Background: an underwater vehicle's electronics tray hangs on this ring, which also seals the stern of its pressure tube. Each of the 300 vehicles a year has one. Depths run from the tube's end.

- Tube, 110 mm outside: 103.6 mm mouth to 7.5 mm; 102 mm seal bore from 10 to 24 mm; M3 lock screws at top and bottom, 5 mm deep.
- Flat end cap with an 83.8 mm pilot, 1 mm high, and eight M3 screws on a 110 mm circle, 18 and 65 degrees from the horizontal. Its nuts need an 83 mm opening.
- Tray: meets the ring 22 mm deep, by four M3 studs on a 45.5 mm radius at 45 degrees, entering 6 mm.
- Frame plates 113 mm apart.
- 0.5 MPa of sea water outside.
- The stern is heavy: 180 g at most.
- Hand tools must draw it out.

The mass limit shapes this ring. Turned solid in 6061-T6 with an 84 mm bore, it would weigh about 230 g. A milled pocket of 94 mm diameter, 23 mm deep from the tray side, takes out some 67 g and leaves about 165 g.

Six lugs, 8 mm wide, stay in the pocket: four for the tray's studs and two for the lock screws, whose blind threads would otherwise open into the dry side. Corners of 5.5 mm radius suit a cutter stiff enough for that depth.

Under the O-ring grooves 2.1 mm of wall remains: 0.5 x 49 / 2.1 = 12 MPa, which is low for this alloy. The outer 5 mm stays full, to carry the cap and its face seal.

Stud threads are 7 mm deep. Notches under the rim take a lever. The ring is anodised against sea water.

CAD program (FreeCAD, mm):

```python
"""Rear flange, with threads for the tray, and pocketed to lighten the stern. The tube's end lies at z = -6, and depths run from there toward -z."""

import math
import FreeCAD as App
import Part
from FreeCAD import Vector

RIM_D, RIM_FLATS = 119, 112.6
RIM_PCD, RIM_ANGLES = 110, (18, 65)
FLANGE_T, FLANGE_BORE = 6, 84
SPIGOT_D, SPIGOT_L, SHOULDER_D, SHOULDER_L = 101.8, 22, 103.4, 7
GROOVE_D, GROOVE_W, GROOVES = 98.2, 3.4, (10.5, 15.5)  # O-rings 96 x 2.5, stretched 2 % and squeezed 23 %
FACE_GROOVE_D, FACE_GROOVE_W, FACE_GROOVE_DEPTH = 89, 3.4, 1.9  # for an O-ring 89 x 2.5
LOCK_AT, LOCK_DEPTH = 5, 5.4  # radial screws outboard of the seals
PRY_W, PRY_DEPTH, PRY_R = 10, 1.5, 57.3  # notches for a lever between rim and tube
POCKET_R, POCKET_FLOOR, POCKET_CORNER, LUG_W = 47, 5, 5.5, 8  # lightens the rear flange
ROD_R = 45.5
CORE = {2: 1.6, 2.5: 2.05, 3: 2.5, 5: 4.2}
SIDES = (1, -1)
Z_AXIS = Vector(0, 0, 1)


def polar(r, angle):
    return r * math.cos(math.radians(angle)), r * math.sin(math.radians(angle))


def half_section(*points):
    """The half section of a round piece through (radius, z) points."""
    corners = [Vector(r, 0, z) for r, z in points]
    return Part.Face(Part.makePolygon(corners + corners[:1]))


def ring(outer_r, inner_r, z, height):
    base = Vector(0, 0, z)
    return Part.makeCylinder(outer_r, height, base).cut(Part.makeCylinder(inner_r, height, base))


RIM_HOLES = [(a * x, b * y) for x, y in (polar(RIM_PCD / 2, angle) for angle in RIM_ANGLES) for a in SIDES for b in SIDES]
ROD_HOLES = [polar(ROD_R, 45 + 90 * k) for k in range(4)]


def flange_profile():
    """Outside of the flange from the spigot's end to the rim, without the grooves."""
    end, r, shoulder, step = -FLANGE_T - SPIGOT_L, SPIGOT_D / 2, SHOULDER_D / 2, -FLANGE_T - SHOULDER_L
    return [(r - 1, end), (r, end + 1.5), (r, step - 1), (shoulder, step), (shoulder, -FLANGE_T), (RIM_D / 2 - 0.4, -FLANGE_T), (RIM_D / 2, -FLANGE_T + 0.4)]


def make_front_flange():
    """The sealing ring before pocket and tray threads are cut; z = 0 is the face that the end cap seals on."""
    end, bore = -FLANGE_T - SPIGOT_L, FLANGE_BORE / 2
    section = half_section(*flange_profile(), (RIM_D / 2, -0.4), (RIM_D / 2 - 0.4, 0), (bore + 0.5, 0), (bore, -0.5), (bore, end + 0.5), (bore + 0.5, end))
    flange = section.revolve(Vector(0, 0, 0), Z_AXIS, 360)
    flange = flange.common(Part.makeBox(RIM_FLATS, RIM_D + 2, -2 * end + 2, Vector(-RIM_FLATS / 2, -RIM_D / 2 - 1, end - 1)))
    for z in GROOVES:
        flange = flange.cut(ring(SPIGOT_D / 2 + 1, GROOVE_D / 2, -FLANGE_T - z - GROOVE_W, GROOVE_W))
    flange = flange.cut(ring(FACE_GROOVE_D / 2 + FACE_GROOVE_W, FACE_GROOVE_D / 2, -FACE_GROOVE_DEPTH, FACE_GROOVE_DEPTH))
    for x, y in RIM_HOLES:
        flange = flange.cut(Part.makeCylinder(1.5, FLANGE_T, Vector(x, y, -FLANGE_T)))
    for s in SIDES:
        # the screw holes start 1 mm outside the shoulder
        start, inward = Vector(0, s * (SHOULDER_D / 2 + 1), -FLANGE_T - LOCK_AT), Vector(0, -s, 0)
        flange = flange.cut(Part.makeCylinder(1.5, LOCK_DEPTH + 1, start, inward))
        flange = flange.cut(Part.makeCylinder(CORE[3] / 2, LOCK_DEPTH + 1.5 + 1, start, inward))
    for s in SIDES:
        notch = Part.makeCylinder(PRY_W / 2, PRY_DEPTH, Vector(0, s * PRY_R, -FLANGE_T))
        y = PRY_R if s > 0 else -PRY_R - PRY_W
        notch = notch.fuse(Part.makeBox(PRY_W, PRY_W, PRY_DEPTH, Vector(-PRY_W / 2, y, -FLANGE_T))).removeSplitter()
        flange = flange.cut(notch)
    return flange


def flange_pocket(z, depth):
    """Leaves a lug for each tray rod and lock screw."""
    # turned so that the cylinder's seam falls inside a lug
    pocket = Part.makeCylinder(POCKET_R, depth, Vector(0, 0, z)).rotated(Vector(0, 0, 0), Z_AXIS, 45)
    for angle in (45, 135, 225, 315, 90, 270):
        lug = Part.makeBox(14, LUG_W, depth, Vector(POCKET_R - 7, -LUG_W / 2, z))
        pocket = pocket.cut(lug.rotated(Vector(0, 0, 0), Z_AXIS, angle))
    corners = [e for e in pocket.Edges if e.BoundBox.ZLength > depth / 2 and math.hypot(e.CenterOfMass.x, e.CenterOfMass.y) > POCKET_R - 0.1]
    return pocket.makeFillet(POCKET_CORNER, corners)


end = -FLANGE_T - SPIGOT_L
flange = make_front_flange()
flange = flange.cut(flange_pocket(end, -end - POCKET_FLOOR))
for x, y in ROD_HOLES:
    flange = flange.cut(Part.makeCylinder(1.5, 7, Vector(x, y, end)))
    flange = flange.cut(Part.makeCylinder(CORE[3] / 2, 8.5, Vector(x, y, end)))

result = flange.removeSplitter()
Part.show(result)
```
